- Closes the top of a sheet-metal tower on a wind-up toy, and is the upper bearing of an upright mast that turns a small spaceship.
- Datum: the tower's flat top face and its axis.
- Tower top: 0.25 mm sheet, open inside 13 mm diameter and flat out to 20 mm. Two slots, 3.3 × 0.6 mm, lie opposite each other with their centres 9.1 mm from the axis.
- Mast: 2.0 mm steel wire on the axis, about 130 turns a minute. Its knurled tip, 2.1 mm across, must pass through the bearing at assembly.
- The spaceship's underside is 39.5 mm above the datum. Between it and the cap the mast is pinched flat over a length of 2.2 mm.
- Side load in running: under 0.3 N.
- Visible and decorated; indoor use; 100,000 a year.

The side load is tiny, so a plain hole in thin sheet is bearing enough. The cap is drawn from 0.25 mm DC01 steel and painted.

- **Bearing:** the hole is 2.15 mm. It lets the 2.1 mm knurl through and leaves 0.15 mm of play on the wire.
- **Shape:** a cup 18.6 mm across and 10.7 mm high with a domed top. The height lifts the bearing towards the ship and leaves nearly 29 mm of mast free for the pinch. Large radii at the shoulder suit drawing, which takes two draws at this depth.
- **Fixing:** the wall stands directly over the slots, so two 3 mm tabs run straight down from it. They fold inward under the tower's top and end 6.7 mm from the axis, just short of the opening's 6.5 mm edge, so they bear on sheet along their whole length. No separate fastener is needed.

The part in FreeCAD (millimetres):

```python
"""Cap."""

import math

import FreeCAD as App
import Part
from FreeCAD import Vector

TIN = 0.25
TAB_W, TAB_REACH = 3, 2.2
FOLD = 0.6  # inside radius of a folded tab, in thicknesses
CAP_R, CAP_H = 9.3, 10.7
CAP = [(CAP_R, 0), (CAP_R, 8.4, 5), (2.6, CAP_H, 6), (0, CAP_H)]
MAST_HOLE = 2.15

ORIGIN = Vector(0, 0, 0)
AXIS = Vector(0, 0, 1)


def outline(points):
    """A closed outline through (x, z) or (x, z, corner radius)."""
    corners = []
    places = [Vector(p[0], 0, p[1]) for p in points]
    for i, point in enumerate(points):
        corner = places[i]
        if len(point) == 2:
            corners.append([corner])
            continue
        radius = point[2]
        before = (places[i - 1] - corner).normalize()
        after = (places[(i + 1) % len(places)] - corner).normalize()
        half = before.getAngle(after) / 2
        reach = radius / math.tan(half)
        middle = (before + after).normalize() * (radius / math.sin(half) - radius)
        corners.append([corner + before * reach, corner + middle, corner + after * reach])

    edges = []
    for i, corner in enumerate(corners):
        edges.append(Part.LineSegment(corners[i - 1][-1], corner[0]).toShape())
        if len(corner) == 3:
            edges.append(Part.Arc(*corner).toShape())
    return Part.Face(Part.Wire(edges))


def inset(points, distance):
    """An open outline moved to its left, with its corner radii to suit."""
    ways = [Vector(b[0] - a[0], b[1] - a[1], 0).normalize() for a, b in zip(points, points[1:])]
    moved = []
    for point, before, after in zip(points, [ways[0], *ways], [*ways, ways[-1]]):
        step = Vector(0, 0, distance).cross(before + after) * (1 / (1 + before.dot(after)))
        radius = [r - distance * (1 if before.cross(after).z > 0 else -1) for r in point[2:]]
        moved.append((point[0] + step.x, point[1] + step.y, *radius))
    return moved


def wall(points, thickness=TIN):
    """The section of a sheet whose right-hand face runs through the points."""
    return outline(points + inset(points, thickness)[::-1])


def rim_tab(radius, angle):
    """A tab under the rim of a round wall, folded inward below the sheet that the rim stands on."""
    outer = (FOLD + 1) * TIN
    path = [(radius - outer - TAB_REACH, -2 * TIN), (radius, -2 * TIN, outer), (radius, 0)]
    span = math.degrees(TAB_W / radius)
    return wall(path).rotated(ORIGIN, AXIS, angle - span / 2).revolve(ORIGIN, AXIS, span)


def make_cap():
    cap = wall(CAP).revolve(ORIGIN, AXIS, 360)
    cap = cap.cut(Part.makeCylinder(MAST_HOLE / 2, 1, Vector(0, 0, CAP_H - 1)))
    tabs = [rim_tab(CAP_R, angle) for angle in (90, 270)]
    return cap.multiFuse(tabs).removeSplitter()


result = make_cap()
Part.show(result)
```
